This part carries the windings on one leg of a mains transformer and insulates them from the core. The leg is 19 mm high and 28.1 mm deep, and 80 mm long between the yokes. An identical coil sits on a parallel leg 38 mm away, centre to centre, and the whole coil may be 60 mm deep.

First comes a primary of 810 turns of 0.425 mm wire, wound at 0.48 mm pitch in six layers of 135. Its ends must stay at least 5 mm from the ends of the winding space, and a thermal fuse of 2.1 mm diameter lies against its last turns at the front. Two layers of 1.37 mm wire follow. Two leads in 3.2 mm sleeves leave at the front of one end, and mains leads at the front of the other. Windings may reach about 95 °C, and the material must not feed a flame. Quantity: 40,000 a year.

PA6 in a V0 grade suits the heat and the flame requirement, and 40,000 a year pays for a mould. Cores from both ends form the bore and the lead ports, and two slides form the winding space.

The bore is 28.58 x 19.5 mm in the middle, 0.25 mm clear of the leg all round. It opens at 0.6° toward both mouths, which have 0.5 mm lead-ins for the sheets. The tube wall is 1.6 mm in the middle, with 2 mm outside corners, well above the wire's diameter.

Flanges of 49 x 37.8 mm leave 0.2 mm to the neighbouring coil. Overall length is 79.2 mm, so 0.4 mm is free at each end. Two ledges, 1.2 mm wide and as high as the six layers, stand 65.1 mm apart and bank the 64.8 mm primary. They keep it at least 5.2 mm from the flanges. They are open at the front, where the thermal fuse and leads lie. A tapered port in each flange passes the leads, and both ends are alike.

The model, in FreeCAD:

```python
"""Bobbin. The leg runs along Z, the front is toward -X and the top toward +Y; the origin is the middle of the leg."""

from math import radians, sin, tan
import FreeCAD as App
import Part
from FreeCAD import Vector

CORE_L = 120
YOKE = 20
LEG = 19
SHEETS = 54
STACKED = 0.52  # a sheet with its coat and burr; the stack is built to height, with a sheet more or less if the strip asks it
STACK = STACKED * SHEETS
FLANGE_W, FLANGE_H, FLANGE_T, FLANGE_R = 49, 37.8, 1.6, 4
END_PLAY, BORE_PLAY, TUBE_WALL, TUBE_R, ROOT_R, DRAFT = 0.4, 0.25, 1.6, 2, 0.4, 0.6
PORT, PORT_R = [(-16.4, -9), (-16.4, 9), (-22.8, 4), (-22.8, -4)], 1  # the leads' way through each flange
MARK_D, MARK_DEPTH, MARK_X, MARK_Y = 2.5, 0.2, -22, 9.5
LEAD_IN = 0.5  # at the bore's mouths
LEDGE_T, LEDGE_PLAY, LEDGE_R = 1.2, 0.15, 0.3  # two ledges bank the primary's ends and keep its margins; the front is open for the leads
SPAN = CORE_L - 2 * (YOKE + END_PLAY + FLANGE_T)
TUBE_X, TUBE_Y = STACK / 2 + BORE_PLAY + TUBE_WALL, LEG / 2 + BORE_PLAY + TUBE_WALL
FINE_PITCH = 0.48
LAYERS = 6
LAYER_TURNS = 135
BUILD = LAYERS * FINE_PITCH
PRIMARY_END = LAYER_TURNS * FINE_PITCH / 2


def rounded(corners, z=0):
    """A closed wire at height z through corners given as (x, y, radius)."""
    points = [Vector(x, y, z) for x, y, r in corners]
    turns = []
    for i, (x, y, r) in enumerate(corners):
        p = points[i]
        u = (points[i - 1] - p).normalize()
        v = (points[(i + 1) % len(points)] - p).normalize()
        half = u.getAngle(v) / 2
        middle = p + (u + v).normalize() * (r / sin(half) - r)
        turns.append((r, p + u * (r / tan(half)), middle, p + v * (r / tan(half))))
    edges = []
    last = turns[-1][3]
    for r, start, middle, end in turns:
        edges.append(Part.LineSegment(last, start).toShape())
        if r > 0:
            edges.append(Part.Arc(start, middle, end).toShape())
        last = end
    return Part.Wire(edges)


def tube_section(grown=0):
    """The outside of the bobbin's tube, drafted both ways from y = 0."""
    x, y, r = TUBE_X + grown, TUBE_Y + grown, TUBE_R + grown
    edge = x - y * tan(radians(DRAFT))
    return Part.Face(
        rounded([(x, 0, 0), (edge, y, r), (-edge, y, r), (-x, 0, 0), (-edge, -y, r), (edge, -y, r)])
    )


def side_profile(x, points):
    """A face across X from (y, z) points."""
    return Part.Face(Part.makePolygon([Vector(x, y, z) for y, z in points + points[:1]]))


def edges_within(shape, low, high):
    """The edges whose centres lie in the box from low to high."""
    box = App.BoundBox(*low, *high)
    return [e for e in shape.Edges if box.isInside(e.CenterOfMass)]


inner, outer, top = SPAN / 2, SPAN / 2 + FLANGE_T, FLANGE_H / 2
lean, near, far = top * tan(radians(DRAFT)), PRIMARY_END + LEDGE_PLAY, PRIMARY_END + LEDGE_PLAY + LEDGE_T

ledge = side_profile(
    ROOT_R - TUBE_X,
    [(-top, near + lean), (0, near), (top, near + lean), (top, far - lean), (0, far), (-top, far - lean)],
).extrude(Vector(FLANGE_W, 0, 0))
ledge = ledge.common(tube_section(BUILD).extrude(Vector(0, 0, outer)))

# flange and tube
part = side_profile(
    -FLANGE_W / 2,
    [(-top, inner), (0, inner - lean), (top, inner), (top, outer), (-top, outer)],
).extrude(Vector(FLANGE_W, 0, 0))
upright = [e for e in part.Edges if abs(e.tangentAt(e.FirstParameter).z) > 0.999]
part = part.makeFillet(FLANGE_R, upright)
part = part.fuse(tube_section().extrude(Vector(0, 0, outer))).removeSplitter()
part = part.makeFillet(
    ROOT_R,
    edges_within(part, (-TUBE_X - 1, -TUBE_Y - 1, inner - 1), (TUBE_X + 1, TUBE_Y + 1, inner + 1)),
)

# ledge, with its roots along the tube rounded
part = part.fuse(ledge)
part = part.makeFillet(
    LEDGE_R,
    edges_within(part, (1 - TUBE_X, -TUBE_Y - 1, near - 1), (TUBE_X + 1, TUBE_Y + 1, far + 1)),
)

# bore
sections = []
for z in (0, outer):
    grown = z * tan(radians(DRAFT))
    x, y, r = STACK / 2 + BORE_PLAY + grown, LEG / 2 + BORE_PLAY + grown, ROOT_R + grown
    sections.append(rounded([(x, -y, r), (x, y, r), (-x, y, r), (-x, -y, r)], z))
part = part.cut(Part.makeLoft(sections, True, True))
part = part.makeChamfer(
    LEAD_IN,
    edges_within(part, (-TUBE_X, -TUBE_Y, outer - 1), (TUBE_X, TUBE_Y, outer + 1)),
)

# port and marks
port = Part.Face(rounded([(x, y, PORT_R) for x, y in PORT], outer))
part = part.cut(port.extrude(Vector(0, 0, -2 * FLANGE_T)))
for y in (-MARK_Y, MARK_Y):
    part = part.cut(Part.makeCylinder(MARK_D / 2, MARK_DEPTH, Vector(MARK_X, y, outer - MARK_DEPTH)))

result = part.fuse(part.mirror(Vector(0, 0, 0), Vector(0, 0, 1))).removeSplitter()
Part.show(result)
```
